- Ballast that makes a plastic pool cleaner sink; at least 260 g, with its centre of mass behind X = 0.
- It lies flat on a plastic plate, within a rim of 98.6 mm bore centred on X = Y = 0. Height free above the plate: 8.5 mm.
- Keep clear of a water inlet 42 mm square, centred at X = 9.
- Keep clear of two spring tabs, X = -17.5 to -6.5, |Y| = 27 to 31.2, which bend inward.
- Keep clear of two upright prongs, X = -5 to 29, |Y| = 22.5 to 29.6.
- Two plastic studs, 5.7 mm diameter, at X = -30, Y = ±16, will be headed over it. The heads, 10.4 mm across and 4 mm high, stand in a hollow above and need none of the 8.5 mm.
- Always wet, in chlorinated or salt water.
- 20,000 a year.

With 8.5 mm of height and a hole needed in the middle, density decides: steel, and 316 for chlorine and salt. A flat outline can be laser-cut from 8 mm plate with no tool of its own, then tumbled so no edge cuts the plastic.

The outside is a 98 mm circle, 0.3 mm inside the rim all round. One window clears inlet, tabs and prongs together. It runs from X = -12.5 to 30.5, with a notch back to -19 at each side for the tabs, and its corners have a 3 mm radius.

What remains is about 4630 mm², so 8 mm of thickness gives 294 g. Because the window lies forward, the centre of mass falls about 4.5 mm behind the middle, as wanted. Two 6 mm holes drop over the studs with 0.3 mm to spare.

CAD program (build123d, mm):

```python
"""Foot weight. Its window clears the inlet, the tabs and the prongs, and two holes take the baffle plate's studs"""

from build123d import *

WALL = 2.5
NECK_R = 54
CUP_R = NECK_R - WALL
ROOM_Y = 30.1
INLET_X, INLET = 9, (42, 42)  # the water inlet: its middle, and its size along X and Y
PRONG_X = (-5, 11, 29)
TAB_X = -12
TAB_L = 11
BARB = 1.2
TAB_Y = ROOM_Y - 0.15
FOOT_WEIGHT_R, FOOT_WEIGHT_T, FOOT_WEIGHT_CORNER = CUP_R - WALL, 8, 3
STUDS = ((-30, -16), (-30, 16))
STUD_HOLE_R = 3

rear, front = INLET_X - INLET[0] / 2 - 0.5, PRONG_X[-1] + 1.5
half, notch, reach = INLET[1] / 2, TAB_X - TAB_L / 2 - 1.5, TAB_Y + BARB + 0.5
window = [(rear, half), (notch, half), (notch, reach), (front, reach)]
with BuildPart() as weight:
    with BuildSketch() as plan:
        Circle(FOOT_WEIGHT_R)
        Polygon(*[(x, -y) for x, y in window], *reversed(window), align=None, mode=Mode.SUBTRACT)
        fillet(plan.face().inner_wires()[0].vertices(), FOOT_WEIGHT_CORNER)
        with Locations(*STUDS):
            Circle(STUD_HOLE_R, mode=Mode.SUBTRACT)
    extrude(amount=FOOT_WEIGHT_T)

result = weight.part
```
